- Last length of a propane freezer's evaporator: it cools the lower chamber walls, then returns vapour to an accumulator above the roof.
- Datum, mm: x from centre to hinge side, y from the cabinet's front, z from the chamber floor.
- Start: 9.5 solder coupling at (0, 750, 376), along x. End: accumulator socket, 12 deep, at (147, 750, 1586), entered from below.
- Liner: outer faces x ±305.8, y 723.8, rear corners 15.8 radius. Passes 130 apart, downwards.
- Tubes behind the liner reach y 733; back panel y 775; front strips end y 32.8.
- Roof slot: x 137 to 154, open to the rear from y 743.
- A 2 mm liquid capillary is soldered alongside, z 424 to 1,524, to be cooled by the vapour.
- About 1 g/s at 3.9 kg/m³ must lift oil; test pressure 20.7 bar.
- Tube shop limits: 6 m length, 19 centreline radius.
- 3,000 yearly.

One tube does both jobs, which saves a brazed joint inside the foam. Two passes round three walls and a rise of 1.48 m come to about 5.73 m, within the 6 m limit.

It is copper, 9.5 x 0.7 mm, since both ends are brazed and the capillary is soldered to it. Hoop stress under test is 2.07 x 8.8 / 1.4 = 13 MPa. The bore has an area of 52 mm², so the vapour rises at 0.001 / (3.9 x 0.000052), about 5 m/s. Whether that lifts the oil is to be tested.

The passes lie on the liner, half a pass at 376 mm, a whole one at 246 mm and half at 116 mm. Their bends follow its corners at 20.5 mm centreline radius.

The rise stands at y 750, 12 mm clear behind the other tubes and 20 mm from the back panel. It is straight over the 1.1 m where the capillary is soldered on.

The model, in CadQuery:

```python
"""Suction riser.

The tube's z = 0 is the height of its starting coupling, 376 above the chamber floor; x and y are the brief's.
TOP, PASS_TOP, ACCUMULATOR_Z and LEVELS are heights above the room's floor, which lies 114 below the chamber's.
"""

import math

import cadquery as cq

T_LINER = 0.76
TOP = 1638
IN_W = 610
IN_D = 723
LINER_R = 15
TUBE, TUBE_WALL, LOOPS, PASS_PITCH, PASS_TOP, PASS_FRONT, RISER_Y = 9.525, 0.7, 5, 130, 1530, 60, 750
TUBE_R = LINER_R + T_LINER + TUBE / 2
STUB_X = 147
ACCUMULATOR_Z = TOP + 62
SOCKET = 12
LEVELS = [PASS_TOP - 2 * k * PASS_PITCH for k in range(LOOPS)]


def loop_path():
    """Two passes round three walls of the liner; both ends stand off the back for their couplings."""
    x, y = IN_W / 2 + T_LINER + TUBE / 2, IN_D + T_LINER + TUBE / 2
    half = [(0, RISER_Y, 0), (40, RISER_Y, 0), (100, y, 0), (x, y, 0), (x, PASS_FRONT, 0), (x, PASS_FRONT, -PASS_PITCH), (x, y, -PASS_PITCH)]
    return half + [(-a, b, -2 * PASS_PITCH - z) for a, b, z in reversed(half)]


def riser_path():
    """The last two passes, then up through the roof."""
    z = ACCUMULATOR_Z + SOCKET - LEVELS[-1]
    return [*loop_path()[:-1], (STUB_X, RISER_Y, -2 * PASS_PITCH), (STUB_X, RISER_Y, z)]


def fillet_polyline(points, radius):
    """A polyline through the points, with every corner rounded."""
    points = [cq.Vector(*p) for p in points]
    edges = []
    start = points[0]
    for before, corner, after in zip(points, points[1:], points[2:]):
        u = (corner - before).normalized()
        v = (after - corner).normalized()
        setback = radius * math.tan(u.getAngle(v) / 2)
        arc_start, arc_end = corner - u * setback, corner + v * setback
        edges.append(cq.Edge.makeLine(start, arc_start))
        edges.append(cq.Edge.makeTangentArc(arc_start, u, arc_end))
        start = arc_end
    edges.append(cq.Edge.makeLine(start, points[-1]))
    return cq.Wire.assembleEdges(edges)


points = riser_path()
radius = TUBE_R
d = TUBE
wall = TUBE_WALL

path = fillet_polyline(points, radius)
tube = (
    cq.Workplane("YZ", origin=points[0])
    .circle(d / 2)
    .circle(d / 2 - wall)
    .sweep(path, transition="transformed")
)

result = tube
```
